A cleaning robot's drive wheel is screwed to the last gear of its gearbox, which is gear and axle in one. z runs outward from the gearbox's inner floor; the wheel is on the negative side.

- An acetal pinion with 13 teeth, module 0.8 and shift +0.3 drives it from 20 mm away, at z = 4.6 to 8.2. The ratio is 37:13.
- A ball bearing of 8 x 16 x 5 mm sits at z = -15 to -10. Its inner ring must be held between axle and wheel.
- The cover has a fixed stub of 5.3 mm diameter, from z = 4.6 to 8.35, to steady the outer end.
- The wheel has a hexagon socket, 6.7 mm across flats and 6.6 mm deep from z = -15, and a central 2.9 mm thread-forming screw that reaches z = -13.9.
- Another gear passes 5.9 mm from the axis at z = 0.6 to 4.2.
- Loads: 0.5 N m peak, and 20 N on a tyre centred at z = -14.6.
- 600,000 a year, in dust and hair.

The tyre's middle lies almost in the plane of the bearing, so the 20 N hardly bends the axle. Torque and a firm bearing seat matter more. Nylon with 30% glass gives both, and it runs against the acetal pinion.

One moulding carries 37 teeth, a stem, the bearing seat and a hexagon. The stem is 10 mm thick, clears the passing gear and ends in a shoulder at z = -10. The seat is 8.08 mm for a press fit. The hexagon is 6.6 mm across flats; its corners stay inside the seat's diameter, so the bearing slides over it. Through the wheel, the screw clamps the inner ring against the shoulder. A ring may be up to 0.12 mm narrower than its 5 mm; on a seat 5 mm long, the wheel would then land on the seat's end and leave the ring to its press fit. So the seat is 4.7 mm long, and the hexagon starts at z = -14.7. Even the narrowest ring stands 0.18 mm beyond the seat.

At 0.5 N m the hexagon, with its screw hole, is twisted to about 9 MPa. The stem is bored from the gear end to keep its wall near 2.4 mm, and the mouth of that bore, 5.5 mm, runs on the cover's stub. A 2.4 mm pilot from the other end takes the screw. A thin web parts the two holes.

The part in CadQuery (millimetres):

```python
"""Axle gear."""

from math import acos, cos, degrees, pi, radians, sin, sqrt, tan
import cadquery as cq


def polar(r, angle):
    return r * cos(radians(angle)), r * sin(radians(angle))


DRAFT = 0.6
PILOT = 1.2
PLANE_B = (4.6, 8.2)
SHIFT = 0.3
BACKLASH = 0.07
PRESS = 0.04  # on the radius of the bearing seat; the ring also lies between the shoulder and the wheel
FOURTH = (0.8, 13, 37)


def teeth(workplane, module, count, shift):
    """A 20 degree involute gear with a tooth on +x."""
    pitch = module * count / 2
    base, tip, root = pitch * cos(radians(20)), pitch + module * (1 + shift), pitch - module * (1.25 - shift)
    middle = (max(root, base) + tip) / 2

    def involute(r):
        return tan(acos(min(base / r, 1))) - acos(min(base / r, 1))

    def half(r):
        thickness = module * (pi / 2 + 2 * shift * tan(radians(20))) - BACKLASH
        return degrees(thickness / (2 * pitch) + involute(pitch) - involute(r))

    for k in range(count):
        angle = 360 * k / count
        start = polar(root, angle - half(root))
        workplane = workplane.lineTo(*start) if k else workplane.moveTo(*start)
        workplane = (
            workplane
            .threePointArc(polar(middle, angle - half(middle)), polar(tip, angle - half(tip)))
            .lineTo(*polar(tip, angle + half(tip)))
            .threePointArc(polar(middle, angle + half(middle)), polar(root, angle + half(root)))
        )
    return workplane.close()


def upward(z):
    return cq.Workplane("XY", origin=(0, 0, z))


def downward(z):
    return cq.Workplane("back", origin=(0, 0, z))


BEARING_Z, HUB_KEY = -15, 6.6  # inner face of the 688 bearing; flats of the hexagon in the wheel

gear = teeth(upward(PLANE_B[0]), FOURTH[0], FOURTH[2], -SHIFT).extrude(PLANE_B[1] - PLANE_B[0])
shaft = downward(PLANE_B[0]).circle(5).extrude(PLANE_B[0] - (BEARING_Z + 5), taper=DRAFT)
# ends short of the narrowest ring's face, so that the wheel clamps the ring
seat = downward(BEARING_Z + 5).circle(4 + PRESS).extrude(4.7)
key = downward(BEARING_Z + 0.3).polygon(6, 2 * HUB_KEY / sqrt(3)).extrude(6.3, taper=DRAFT)

mouth = downward(PLANE_B[1]).circle(2.75).extrude(PLANE_B[1] - PLANE_B[0] + 0.4)
bore = downward(PLANE_B[0] - 0.4).circle(2.6).extrude(PLANE_B[0] - 0.4 - (BEARING_Z + 4.4), taper=DRAFT)
pilot = upward(BEARING_Z - 6).circle(PILOT).extrude(9, taper=DRAFT)

result = gear.union(shaft).union(seat).union(key).cut(mouth).cut(bore).cut(pilot)
```
